A slide-out awning hangs a rigid slat from a rail on the coach wall. This part joins the two, lets the slat swing and keeps rain out of the joint.

Datum: centre of the rail's channel.
- Rail: 8.4 mm round channel with a 3.6 mm mouth that faces outward and down, 62 degrees below level. Two #6 screws enter the channel from above, 393.5 mm either side of the middle.
- Slat, closed: 6.7 mm round slot with a 3.4 mm mouth, centred 25 mm outward and 24.6 mm down. The mouth faces the wall, 5 degrees above level.
- The slat is 854 mm long with closed ends; the rail is longer.
- The slat swings up 79 degrees on each outing, 2,000 times.
- Pull: 260 N, spread over the length.
- Outdoors, -30 to +60 °C.
- 30,000 a year.

The joint has to bend 79 degrees and also shed rain, so one flexible strip does the work of a hinge and a flap. It is extruded in TPE and cut to 842 mm, which leaves 6 mm at each end of the slat.

Solid beads of 7.4 and 6 mm slide endwise into the two channels and cannot pass their mouths. The rail screws bite into the larger bead and stop it creeping.

The web is 1.6 mm thick. The pull stresses it by only 260 / (842 × 1.6) = 0.2 MPa, so flexing decides the thickness. About 28 mm of web is free between the mouths. Spread evenly over that length, a swing of 79 degrees would change its curvature by that of a 20 mm radius, a surface strain of 0.8 / 20 = 4%. But the pull of 260 / 842 = 0.31 N/mm draws the web straight and crowds the bend at the slat's mouth. With a modulus of about 20 MPa, the web's bending stiffness is 20 × 1.6³ / 12 = 6.8 N·mm² per mm of width, so the tightest radius is √(6.8 / 0.31) / (2 × sin 39.5°) = 3.7 mm. The strain there is 0.8 / 3.7 = 22%, still far below the several hundred percent at which a soft TPE breaks.

The section is extruded with the bend of the closed position, at a radius of 8 mm, so the web is relaxed while the room is in.

The part in OpenSCAD (millimetres):

```openscad
/*
Connector.

The brief's datum, the centre of the rail's channel, is RAIL, at y = 6, z = 229.
x runs along the strip, -y points outward and +z up.
*/

$fn = 96;

function polar(centre, radius, angle) = centre + radius * [cos(angle), sin(angle)];
function direction(from, to) = (to - from) / norm(to - from);

CONNECTOR_L = 842;
SLAT = [120, 163];
SLAT_R = 145;
UPPER_SLOT = polar(SLAT, SLAT_R, 163.4);
RAIL = [6, 229];
CONNECTOR_T = 1.6;
CONNECTOR_KNEE = [-6.5, 205.5];
RAIL_BEAD = 7.4;
SLAT_BEAD = 6;

// tangent points of the rounded knee
knee_r = 5 * CONNECTOR_T;
to_rail = direction(CONNECTOR_KNEE, RAIL);
to_slot = direction(CONNECTOR_KNEE, UPPER_SLOT);
setback = knee_r / tan(acos(to_rail * to_slot) / 2);
knee_start = CONNECTOR_KNEE + to_rail * setback;

// the knee's arc, from the rail's side to the slot's
start_angle = atan2(to_rail.y, to_rail.x) - 90;
end_angle = atan2(to_slot.y, to_slot.x) + 90;
knee_centre = polar(knee_start, -knee_r, start_angle);
knee_steps = ceil($fn * abs(end_angle - start_angle) / 360);

// one side of the web, at a distance d outward from its centre line
function side(d) = [
    polar(RAIL, d, start_angle),
    for (i = [0 : knee_steps])
        polar(knee_centre, knee_r + d,
              start_angle + (end_angle - start_angle) * i / knee_steps),
    polar(UPPER_SLOT, d, end_angle)
];

function reversed(points) = [for (i = [len(points) - 1 : -1 : 0]) points[i]];

module disc(centre, diameter) {
    translate(centre) circle(d = diameter);
}

module web() {
    polygon(concat(side(CONNECTOR_T / 2), reversed(side(-CONNECTOR_T / 2))));
}

module connector() {
    rotate([90, 0, 90])
        linear_extrude(height = CONNECTOR_L, center = true)
            union() {
                web();
                disc(RAIL, RAIL_BEAD);
                disc(UPPER_SLOT, SLAT_BEAD);
            }
}

connector();
```
